A drone's battery rides on a plate that slides in under the belly from the tail. This part guides the plate's right edge. Datum: x = 0 on the aircraft's centre line, y = 0 at the middle screw, z = 0 at the belly's underside.

- The belly has M3 threads at x = 27, y = -35, 0 and 35.
- The plate's edge is a wing 2 mm thick reaching x = 23.8. Its keel below reaches x = 20.6.
- When latched, the wing is straight up to y = 29.5 and then tapers inwards at 30°; the corner between is rounded to a radius of 6 mm. The plate must be able to go 0.8 mm further forward, and then stop.
- Battery straps pass from z = -5.2 downwards.
- Load: 15 N down, or 15 N forward.
- The plate is pushed in by feel.
- Outdoor use, light, 200 a year.

The rail is a strip of 5 mm phenolic laminate, 80 mm long and 11 mm wide, with a groove routed into its upper inner edge. The belly itself closes the groove.

The groove is 3 mm wide and 2.2 mm high, which gives the wing 0.2 mm of play above and beside it. A lip 2.8 mm thick remains below and overlaps the wing by 2.8 mm. If 15 N acts at the lip's edge over only 20 mm of length, the stress is about 2 MPa.

At the tail, the groove widens by 1 mm and deepens by 2 mm over the last 8 mm, so the plate finds its way in. At the front, it closes along the wing's own 30° taper, 0.8 mm beyond the latched place. The stop therefore bears on a face, not on a corner.

Three screws are countersunk from below, clear of the straps.

CAD program (CadQuery, mm):

```python
"""Right rail. The lip points to -x; the battery plate slides between it and the bottom plate, which is the belly.

Drawn about the middle screw, with z up from the rail's underside: x = 0 here is x = 27 in the brief, and z = 5 here is its z = 0.
RAIL_Y, LATCH_Y and PACK_Y are measured from the aircraft's centre, y forward."""

import math
import cadquery as cq

M3_CLEAR = 3.2
M3_SINK = 6.72
RAIL_T = 5
SLIDE_PLAY = 0.2
RAIL_Y = -13
RAIL_PITCH = 35
RAIL_L = 80
RAIL_IN, RAIL_OUT, RAIL_IN_R, RAIL_OUT_R, RAIL_BEVEL = 6, 5, 4, 2, 1.2
REBATE_W, WING_T = 3, 2  # the battery plate's wings run between the lips and the bottom plate
REBATE_H = WING_T + SLIDE_PLAY
MOUTH_L, MOUTH_FLARE, MOUTH_DROP = 8, 1, 2  # lead-in at the tail end of each rebate
STOP_GAP = 0.8  # the rebates close this far ahead of the latched plate's tapered nose, so that the latch drops in before it stops
NOSE_FROM = 30
NOSE_TAPER = 30
NOSE_BLEND = 6
LATCH_Y = -46.5
CATCH_Y = 33
PACK_Y = LATCH_Y + CATCH_Y

RAIL_HOLES = [(0, k * RAIL_PITCH) for k in (-1, 0, 1)]


def rebate_prism():
    """Flared at the tail, and closed at the front along the taper of the battery plate's nose."""
    wall, taper = REBATE_W - RAIL_IN, math.tan(math.radians(NOSE_TAPER))
    end, clear = PACK_Y - RAIL_Y + NOSE_FROM + STOP_GAP - SLIDE_PLAY / taper, 2 * RAIL_IN
    return (
        cq.Workplane("XY")
        .polyline([(wall + 2 * MOUTH_FLARE, -RAIL_L / 2 - MOUTH_L), (wall, MOUTH_L - RAIL_L / 2), (wall, end),
                   (-clear, end + (wall + clear) / taper), (-clear, -RAIL_L / 2 - MOUTH_L)])
        .close()
        .extrude(RAIL_T)
        .edges("|Z").edges(">>X[1]").fillet(NOSE_BLEND)
    )


lip = RAIL_T - REBATE_H
rebate_profile = (
    cq.Workplane("YZ")
    .polyline([(-RAIL_L / 2, lip - MOUTH_DROP), (MOUTH_L - RAIL_L / 2, lip), (RAIL_L / 2, lip), (RAIL_L / 2, RAIL_T), (-RAIL_L / 2, RAIL_T)])
    .close()
    .extrude(RAIL_L, both=True)
)
bevel = cq.Workplane("XZ").center(-RAIL_IN, 0).polygon(4, 2 * RAIL_BEVEL).extrude(RAIL_L, both=True)

result = (
    cq.Workplane("XY")
    .center((RAIL_OUT - RAIL_IN) / 2, 0)
    .rect(RAIL_IN + RAIL_OUT, RAIL_L)
    .extrude(RAIL_T)
    .edges("|Z and <X").fillet(RAIL_IN_R)
    .edges("|Z and >X").fillet(RAIL_OUT_R)
    .cut(rebate_prism().intersect(rebate_profile))
    .cut(bevel)
    .faces("<Z").workplane(origin=(0, 0, 0))
    .pushPoints(RAIL_HOLES)
    .cskHole(M3_CLEAR, M3_SINK, 90)
)
```
